- Caps the hollow column from which a robot's cable harness emerges before it turns over into a drag chain.
- Datum: the column's top face, measured from its inner side and from the middle of its depth.
- Column: 30 × 105 mm outside. The harness duct runs from 6 to 27 mm and 29 mm either way.
- The column has two M3 screw ports, 15 mm from its inner side and 48 mm either way.
- Harness: nine cables and tubes in one flat layer, 39 mm wide, the thickest 6 mm. The layer's middle lies 21 mm from the inner side and 2.5 mm behind the middle of the depth.
- The cables must not chafe, and loose parts must not fall into the duct.
- Visible from above. 300 a year.

Cables that bend over an edge want a smooth, non-metallic one. The cap is therefore black acetal, 4 mm thick, and the cables need no separate grommet.

Its outline follows the column, 30 × 105 mm. The harness leaves through a slot 9 × 48 mm with 4 mm corner radii. That gives the flat layer about 7 mm of room at the front end, 2 mm at the rear and 1 to 2 mm on its faces, and covers the rest of the duct. Left open, the gap at the front end, about 7 × 9 mm, would let an M3 screw fall in, as its head is only about 6 mm wide. Two strips of soft open-cell foam, 48 × 10 mm and 5 mm thick, are therefore pressed into the slot on either face of the layer once the harness is laid. Together they are 10 mm thick in a slot of 9 mm, so they meet at its ends and close the gaps. The slot lies off centre, 16 to 25 mm from the column's inner side, so that the cables rise straight.

Two countersunk M3 screws go into the column's ports. Their countersinks are 1.7 mm deep, which leaves 2.3 mm of plastic under the heads.

Outline and slot are cut by laser. The screw holes are then drilled and countersunk in a jig, and the piece is tumbled.

The part in build123d (millimetres):

```python
"""Harness cap. Its underside, z = 0, lies on the column's top face; x = 0 is 15 mm from the column's inner side, and x points outward."""

from typing import NamedTuple
from build123d import *

SIDES = (-1, 1)
HERE = Location()
BASE_W = 500
FOOT_H = 15
COLUMN_W, COLUMN_D, COLUMN_TOP, COLUMN_Y = 30, 105, 536, 187.5
COLUMN_PORT_Y = 48
CAP_T = 4
CLEARANCE = {3: 3.4, 4: 4.5, 5: 5.5, 6: 6.6}
COUNTERBORE = {3: 6.2, 4: 7.5, 5: 9.5}


class Bolts(NamedTuple):
    """Like screws: each place is the middle of the face under the head, and grip is the way from there to the thread."""
    head: str
    size: int
    length: int
    grip: float
    places: list

    def on(self, frame):
        return self._replace(places=[frame * p for p in self.places])


FLANKS = [Rot(0, 0, 180), HERE]  # left, right
COLUMNS = [Pos(s * BASE_W / 2, COLUMN_Y, FOOT_H) * turn for s, turn in zip(SIDES, FLANKS)]
CAPS = [c * Pos(COLUMN_W / 2, 0, COLUMN_TOP - FOOT_H) for c in COLUMNS]
FOOT_CAPS = [c * Pos(COLUMN_W / 2, 0, 0) * Rot(180, 0, 0) for c in COLUMNS]
CAP_SCREWS = Bolts("Countersunk", 3, 12, CAP_T, [c * Pos(0, s * COLUMN_PORT_Y, CAP_T) for c in CAPS + FOOT_CAPS for s in SIDES])
CUT = Mode.SUBTRACT
FROM_TOP = (Align.CENTER, Align.CENTER, Align.MAX)


def outline(points):
    """A face from corners (x, y) or (x, y, radius)."""
    face = Face(Wire.make_polygon([p[:2] for p in points]))
    for x, y, radius in (p for p in points if len(p) == 3):
        face = face.fillet_2d(radius, [face.vertices().sort_by_distance((x, y, 0))[0]])
    return face


def rounded(width, depth, radius, x=0, y=0):
    return outline([(x + a * width / 2, y + b * depth / 2, radius) for a, b in ((-1, -1), (1, -1), (1, 1), (-1, 1))])


def prism(face, plane, start, end, mode=Mode.ADD):
    """Extrudes a face that is drawn on plane, from start to end along the plane's normal."""
    extrude(plane.offset(start) * face, end - start, dir=plane.z_dir, mode=mode)


def bore(places, d, depth, piece=HERE, above=0.0):
    """Holes that go down from places; piece is where the part itself stands among them."""
    with Locations(*[piece.inverse() * p * Pos(0, 0, above) for p in places]):
        Cylinder(d / 2, depth + above, align=FROM_TOP, mode=CUT)


def countersink(places, d, hole, piece=HERE):
    with Locations(*[piece.inverse() * p for p in places]):
        Cone(hole / 2, d / 2, (d - hole) / 2, align=FROM_TOP, mode=CUT)


def through(screws, piece=HERE, sunk=0.0):
    """Clearance holes; sunk is the depth of their counterbores."""
    bore(screws.places, CLEARANCE[screws.size], screws.grip + 2, piece)
    if screws.head == "Countersunk":
        countersink([p * Pos(0, 0, sunk) for p in screws.places], 2.24 * screws.size + 2 * sunk, CLEARANCE[screws.size], piece)
    elif sunk:
        bore(screws.places, COUNTERBORE[screws.size], 0, piece, sunk)


def make_column_cap():
    with BuildPart() as cap:
        prism(rounded(COLUMN_W, COLUMN_D, 1), Plane.XY, 0, CAP_T)
        through(CAP_SCREWS, CAPS[1])
    return cap.part


with BuildPart() as cap:
    add(make_column_cap())
    prism(rounded(9, 48, 4, 5.5), Plane.XY, 0, CAP_T, CUT)  # packed with two foam strips round the harness; they are left out

result = cap.part
```
